- Carries a needle guide that presses on one vial among many, or for an instant on an inlet at 150 °C.
- Datum: needle axis, at the guide's lower face; x right, y to the rear.
- Guide: PTFE, with an 8 mm head, 1.2 mm thick, a 4 mm stem and a retaining bead 2.1 mm above the head. It is replaceable.
- Two 3 mm rods with knurled ends come from above, at (-12.5, 24) and (-1.5, 14). Only the first is sprung, with up to 7.6 N.
- The foot rises 38 mm and stops against a shelf at 52.5 mm. By then a syringe barrel, 6.5 mm across, has come down to 5 mm above the datum.
- Neighbouring vials: 12 mm caps, the nearest 14.7 mm away. Over an empty pocket the guide must sink at least 5 mm deeper than on a vial before anything touches them.
- Yearly need: 2,000.

The empty pocket gives the foot its crank. Only a round nose, 12 mm across, reaches down to the guide. It leaves 2.7 mm to the nearest cap. The arms stay 8 mm above the guide's face, so over an empty pocket they land on a neighbour or the disc much later than the guide would on a vial.

I mould it in glass-filled nylon, with the holes under size, and ream all three in one jig. Their spacing decides where the needle guide sits.

The nose is hollow, 8.4 mm at its mouth, so the syringe barrel can dip in. Its floor is 2 mm thick, which is what the guide's stem and bead grip, and it stays 1.8 mm below the barrel.

Only the far rod is sprung, so the load acts 27 mm from it: 7.6 × 27 = 205 N mm. The arms are 6 x 2 mm strips with a rib on top, 5.5 mm high in all, which brings the stress to about 15 MPa. The rod hubs are 6.5 mm high and meet the shelf at exactly 38 mm.

The part in CadQuery (millimetres):

```python
"""Support foot."""

from math import cos, hypot, radians, sin, tan
import cadquery as cq

DRAFT = 0.6
OUTER_RING = 93
NEEDLE_ANGLE = 60
NEEDLE_X, NEEDLE_Y = OUTER_RING * cos(radians(NEEDLE_ANGLE)), OUTER_RING * sin(radians(NEEDLE_ANGLE))
SUPPORT_STROKE = 38
SPINE_Z = (136, 313)
SUPPORT = (34, 104.5)
STEADY = (45, 94.5)
GUIDE_Z, FOOT_Z = 83.5, 91.5
UP = (0, 0, 1)
DOWN = (0, 0, -1)


def peg(d, h, point, way=UP, draft=DRAFT):
    """A drafted boss or core pin, d across at its root."""
    return cq.Workplane(obj=cq.Solid.makeCone(
        d / 2, d / 2 - h * tan(radians(draft)), h, cq.Vector(*point), cq.Vector(*way)
    ))


GUIDE_D, GUIDE_H_ABOVE, GUIDE_HEAD = 4, 2, 1.2
NOSE_D, NOSE_BORE, NOSE_DROP = 12, 8.4, FOOT_Z - GUIDE_Z - GUIDE_HEAD  # the foot's nose
FOOT_HUB_H = SPINE_Z[0] - SUPPORT_STROKE - FOOT_Z
ROD_SEAT = 3
GUIDE_SEAT = GUIDE_D - 0.03


def make_support_foot(stock=0):
    """It hangs on two rods 15 apart, which keep the needle guide within 0.15 of the needle's axis.

    Only its nose reaches down between the vials; the syringe's barrel dips into the nose at the end of the stroke.
    Here the needle's axis stands at x = 46.5, y = 80.5, and z = 0 is the arms' underside, 8 above the guide's lower face.
    """
    hubs, rib_h, floor = (SUPPORT, STEADY, (NEEDLE_X, NEEDLE_Y)), FOOT_HUB_H - 1, GUIDE_H_ABOVE - NOSE_DROP
    foot = cq.Workplane("XY")
    for (x, y), (to_x, to_y) in zip(hubs, hubs[1:]):
        reach = hypot(to_x - x, to_y - y)
        arm = cq.Workplane(cq.Plane(origin=(x, y, 0), xDir=(to_x - x, to_y - y, 0), normal=UP))
        rib = arm.workplane(offset=2).rect(reach, 2.2, centered=(False, True)).extrude(rib_h - 2, taper=1)
        foot = foot.add(arm.rect(reach, 6, centered=(False, True)).extrude(2)).add(rib)
    foot = foot.combine()

    for x, y in (SUPPORT, STEADY):
        foot = foot.union(peg(7, FOOT_HUB_H, (x, y, 0)))
    foot = foot.union(peg(NOSE_D, rib_h, (NEEDLE_X, NEEDLE_Y, 0)))
    foot = foot.union(peg(NOSE_D, NOSE_DROP, (NEEDLE_X, NEEDLE_Y, 0), DOWN, 2))

    rod_seats = (
        cq.Workplane("XY")
        .pushPoints([SUPPORT, STEADY])
        .circle((ROD_SEAT - stock) / 2)
        .extrude(FOOT_HUB_H)
    )
    guide_seat = (
        cq.Workplane("XY", origin=(NEEDLE_X, NEEDLE_Y, floor))
        .circle((GUIDE_SEAT - stock) / 2)
        .extrude(-GUIDE_H_ABOVE)
    )
    return (
        foot.cut(rod_seats)
        .cut(peg(NOSE_BORE, rib_h - floor, (NEEDLE_X, NEEDLE_Y, rib_h), DOWN))
        .cut(guide_seat)
    )


result = make_support_foot()
```
